- Second-stage cylinder and middle bearing of a two-stage vacuum pump: 64 cm³ a turn.
- Datum: shaft axis and front face, x = 0, x rearward. Seen from the front, y right, z up.
- Iron rotor, anticlockwise: 45.95 mm to x = 59.92, with an oil groove at x = 14.5 to 17.5. Two vanes from x = 20.
- First stage, x = 0: 6 mm dowels at (±45, -8); gas arrives at (23.4, 28.1), oil at (4, 37) with 0.45 bar. Its 80 mm chamber, centred on (0, -8), opens on this face; its 63.9 mm rotor turns on the shaft axis, 0.04 mm off the face.
- Rear cover, x = 60. M8 screws pass right through at (±30, 46.5) and (±30, -62.5).
- Both neighbours bring face O-rings, mean diameter 103.5 mm, centred on (0, -8).
- Most oil should go to this stage. The rest must lose its air before it reaches the first.
- One 15 mm valve pad on top, 19.4 mm across its guide lobes, kept under oil that arrives at y = 18. A baffle bears its spring, on two M5 screws 18 mm apart, in a row 22 mm left of the pad's middle.
- It stands in the sump, which needs all the room it can spare.
- Warms 45 K. 3,000 a year.

This piece is a pumping chamber, a bearing and an oil meter at once. It is sand cast in grey iron and bored. In aluminium the 46 mm bearing would grow 0.025 mm more than the iron rotor, half its play again.

The chamber is 58 mm across and 40 deep, its axis 5.97 mm below the shaft, so the rotor nearly touches its top.

In front of it the bearing meters the oil. From the rotor's groove a land of 2.5 mm leads to the chamber, and one of 11.5 mm to a ring room, 52 mm across and 3 deep. A 2.5 mm vent joins that room to the chamber's suction side, so the oil gives up its air there.

Gas arrives on the right but must enter on the left. A channel 12 mm deep in the rear face takes it over the top.

Between its flanges the body is waisted to 76 mm, which leaves 3.5 mm outside the screw holes and gives the sump about 0.09 litres. The front flange, some 16 mm thick, holds the dowels.

The part in FreeCAD (millimetres):

```python
"""LV stator, the second stage's; HV is the first stage. Here x runs forward: the front face lies at x = -100, the rear face at x = -160."""

import math
import FreeCAD as App
import Part
from FreeCAD import Vector

INCH = 25.4
HEIGHT = 206
SAND_STOCK = 2.5
SAND_DRAFT = 1.2
G18 = (9.728, 0.907)
DOWEL_D = 6
DOWEL_DEEP = 11


def polar(r, angle, z=0):
    """(y, z) at an angle from the top toward +y."""
    return r * math.sin(math.radians(angle)), z + r * math.cos(math.radians(angle))


HV_L = 80
HV_E = 8
HV_WALL = 20
LV_BORE, LV_ROTOR, LV_L, LV_E, LV_WALL, LV_TOP = 58, 46, 40, 5.97, 20, 56
HV_END = -HV_WALL - HV_L
LV_FLOOR = HV_END - LV_WALL
LV_END = LV_FLOOR - LV_L
WAIST_Y, WAIST_FROM, WAIST_TO = 38, LV_END + 7, HV_END - 16  # the LV stator is narrow between its flanges, which leaves the sump its 1.05 litres
STATOR_R = 60
TIES = [(y, z - HV_E) for y in (-30, 30) for z in (-54.5, 54.5)]
STATOR_DOWELS = [(y, -HV_E) for y in (-45, 45)]
TRANSFER_R, TRANSFER_ANGLE, CHANNEL_W, CHANNEL_DEEP = 43, 33, 3 / 8 * INCH, 12
TRANSFER = polar(TRANSFER_R, TRANSFER_ANGLE, -HV_E)
CHANNEL = [TRANSFER, polar(TRANSFER_R, 0, -HV_E), polar(TRANSFER_R, -22, -HV_E), polar(LV_BORE / 2 - 2, -48, -LV_E)]
HV_VALVES, LV_VALVES, WELL_D, WELL_DEEP = [(-46, 18), (-72, 18)], [(LV_END + 23, 13)], 20, 12
BAFFLE_FOOT = 22
LV_BAFFLE_SCREWS = [(x + dx, y - BAFFLE_FOOT) for x, y in LV_VALVES for dx in (-9, 9)]
OIL_GALLERY = (4, 37)
OIL_GROOVE_X = LV_FLOOR + 4
DEGAS_D, DEGAS_L, DEGAS_VENT = 52, 3, (-25.5, 0)  # the ring room, and its vent and overflow to the LV suction side
GUTTER_Y, GUTTER_W, GUTTER_H = HV_VALVES[0][1], INCH / 4, 3  # leads the oil that arrives at the front face into the valve well
LV_GUTTER = [(HV_END + 2, GUTTER_Y), (LV_VALVES[0][0], GUTTER_Y)]
NX = Vector(-1, 0, 0)
NZ = Vector(0, 0, -1)


class Holes:
    """Like holes: drill (pointed), flat (flat floor), ream, or tap (d and pitch of the thread)."""

    def __init__(self, name, kind, way, places, d, depth, pitch=0):
        self.name = name
        self.kind = kind
        self.way = way
        self.places = places
        self.d = d
        self.depth = depth
        self.pitch = pitch

    @property
    def pilot(self):
        """Diameter and full depth of the drill that goes first."""
        if self.kind == "tap":
            return round(self.d - self.pitch, 1) if self.d < 14 else round(2 * (self.d - self.pitch)) / 2, self.depth + 2 * self.pitch
        return (self.d - (0.2 if self.d < 13 else 0.5), self.depth + 1) if self.kind == "ream" else (self.d, self.depth)

    @property
    def point(self):
        """Height of that drill's tip."""
        return 0.3 * self.pilot[0] if self.kind in ("drill", "tap") and self.pilot[0] <= 25 else 0


def at_x(x, places):
    return [Vector(x, y, z) for y, z in places]


def at_z(z, places):
    return [Vector(x, y, z) for x, y in places]


def drill(part, table):
    """Cuts a table of holes in the part."""
    for holes in table:
        (pilot, deep), r = holes.pilot, holes.d / 2
        step = [(r, holes.depth), (pilot / 2, holes.depth)] if pilot < holes.d else []
        tool = turned([(0, 0), (r, 0), *step, (pilot / 2, deep), (0, deep + holes.point)])
        turn = App.Rotation(Vector(0, 0, 1), holes.way)
        for place in holes.places:
            part = part.cut(tool.transformed(App.Placement(place, turn).toMatrix()))
    return part


def turned(profile):
    """A profile of (radius, height) revolved about the Z axis."""
    points = [Vector(r, 0, h) for r, h in profile]
    face = Part.Face(Part.makePolygon(points + points[:1]))
    return face.revolve(Vector(0, 0, 0), Vector(0, 0, 1), 360)


def track(points, width, depth):
    """What a cutter of that width sweeps along the points."""
    slots = []
    for a, b in zip(points, points[1:]):
        along = (b - a).normalize() * (width / 2)
        side = depth.cross(along).normalize() * (width / 2)
        wire = Part.Wire([
            Part.makeLine(a + side, b + side),
            Part.Arc(b + side, b + along, b - side).toShape(),
            Part.makeLine(b - side, a - side),
            Part.Arc(a - side, a - along, a + side).toShape()])
        slots.append(Part.Face(wire).extrude(depth))
    tool = slots[0]
    for slot in slots[1:]:
        tool = tool.fuse(slot)
    return tool.removeSplitter()


def arc_points(centre, r, start, end, via=None):
    """Start, middle and end of an arc, each given by its direction from the centre."""
    start, end = Vector(start).normalize(), Vector(end).normalize()
    via = Vector(via or start + end).normalize()
    return [centre + start * r, centre + via * r, centre + end * r]


def stator_outline(x):
    """The drafted outline of the casting at x, with every sharp corner rounded."""
    inset = (HV_END + SAND_STOCK - x) * math.tan(math.radians(SAND_DRAFT))
    r, lug_r, blend, half_width, top = STATOR_R - 1, 10.5, 4, 40, LV_TOP + 3.5
    up, out = Vector(0, 0, 1), Vector(0, 1, 0)

    # centres of the arcs on the +y side
    body = Vector(x, 0, -HV_E)
    lug = Vector(x, *TIES[2])
    corner = Vector(x, half_width - blend, top - blend)
    side = Vector(x, half_width + blend, -HV_E + math.sqrt((r + blend) ** 2 - (half_width + blend) ** 2))
    reach = (lug - body).Length
    toward = (lug - body).normalize()
    across = Vector(0, -toward.z, toward.y)
    a = ((r + blend) ** 2 - (lug_r + blend) ** 2 + reach ** 2) / (2 * reach)
    h = math.sqrt((r + blend) ** 2 - a ** 2)
    upper = body + toward * a + across * h
    lower = body + toward * a - across * h

    half = [
        arc_points(corner, blend - inset, up, out),
        arc_points(side, blend + inset, out * -1, body - side),
        arc_points(body, r - inset, side - body, upper - body),
        arc_points(upper, blend + inset, body - upper, lug - upper),
        arc_points(lug, lug_r - inset, upper - lug, lower - lug, toward),
        arc_points(lower, blend + inset, lug - lower, body - lower)]
    other = [[Vector(p.x, -p.y, p.z) for p in reversed(arc)] for arc in reversed(half)]
    bottom = [half[-1][2], body - up * (r - inset), other[0][0]]
    arcs = half + [bottom] + other

    edges = []
    for arc, following in zip(arcs, arcs[1:] + arcs[:1]):
        edges.append(Part.Arc(*arc).toShape())
        if (following[0] - arc[2]).Length > 0.01:
            edges.append(Part.makeLine(arc[2], following[0]))
    return Part.Wire(edges)


GALLERY_PLUG = Vector(OIL_GROOVE_X, OIL_GALLERY[0], LV_TOP)
LV_HOLES = [
    Holes("tie screws", "drill", NX, at_x(HV_END, TIES), 9, LV_WALL + LV_L + 1),
    Holes("port from the HV stage", "drill", NX, at_x(HV_END, [TRANSFER]), 9, LV_WALL + LV_L + 1),
    Holes("dowels", "ream", NX, at_x(HV_END, STATOR_DOWELS), DOWEL_D, DOWEL_DEEP),
    Holes("oil gallery", "drill", NX, at_x(HV_END, [OIL_GALLERY]), 5, HV_END - OIL_GROOVE_X),
    Holes("vent of the ring room", "drill", NX, at_x(HV_END, [DEGAS_VENT]), 2.5, LV_WALL + 0.5),
    Holes("oil to the middle bearing", "drill", NZ, [GALLERY_PLUG], 4, LV_TOP - LV_ROTOR / 2 + 2),
    Holes("plug R1/8", "tap", NZ, [GALLERY_PLUG], G18[0], 10, G18[1]),
    Holes("valve well", "flat", NZ, at_z(LV_TOP, LV_VALVES), WELL_D, WELL_DEEP),
    Holes("valve port", "drill", NZ, at_z(LV_TOP, LV_VALVES), 8, LV_TOP - 14),
    Holes("baffle screws", "tap", NZ, at_z(LV_TOP, LV_BAFFLE_SCREWS), 5, 10, 0.8)]


def lv_stator_casting():
    casting = Part.makeLoft([stator_outline(HV_END), stator_outline(LV_END)], True, True)
    middle, half = (WAIST_FROM + WAIST_TO) / 2, (WAIST_TO - WAIST_FROM + 1) / 2
    lean = (STATOR_R - WAIST_Y) / math.tan(math.radians(88))
    points = at_z(-HEIGHT / 2, [
        (middle - half, STATOR_R),
        (middle + half, STATOR_R),
        (middle + half - lean, WAIST_Y),
        (middle - half + lean, WAIST_Y)])
    waist = Part.Face(Part.makePolygon(points + points[:1])).extrude(Vector(0, 0, HEIGHT))
    corners = [e for e in waist.Edges if e.Length > HEIGHT - 1 and abs(e.CenterOfMass.y - WAIST_Y) < 0.01]
    waist = waist.makeFillet(4, corners)
    return casting.cut(waist).cut(waist.mirror(Vector(0, 0, 0), Vector(0, 1, 0)))


X = Vector(1, 0, 0)
stator = lv_stator_casting()
stator = stator.cut(Part.makeBox(400, 400, 100, Vector(-300, -200, LV_TOP)))
stator = stator.cut(Part.makeCylinder(LV_BORE / 2, LV_L, Vector(LV_END, 0, -LV_E), X))
stator = stator.cut(Part.makeCylinder(LV_ROTOR / 2, LV_WALL, Vector(LV_FLOOR, 0, 0), X))
stator = stator.cut(Part.makeCylinder(DEGAS_D / 2, DEGAS_L, Vector(HV_END - DEGAS_L, 0, 0), X))
stator = stator.cut(track(at_x(LV_END, CHANNEL), CHANNEL_W, X * CHANNEL_DEEP))  # over the top, to the LV inlet
stator = stator.cut(track(at_z(LV_TOP, LV_GUTTER), GUTTER_W, NZ * GUTTER_H))
stator = drill(stator, LV_HOLES)

result = stator
Part.show(result)
```
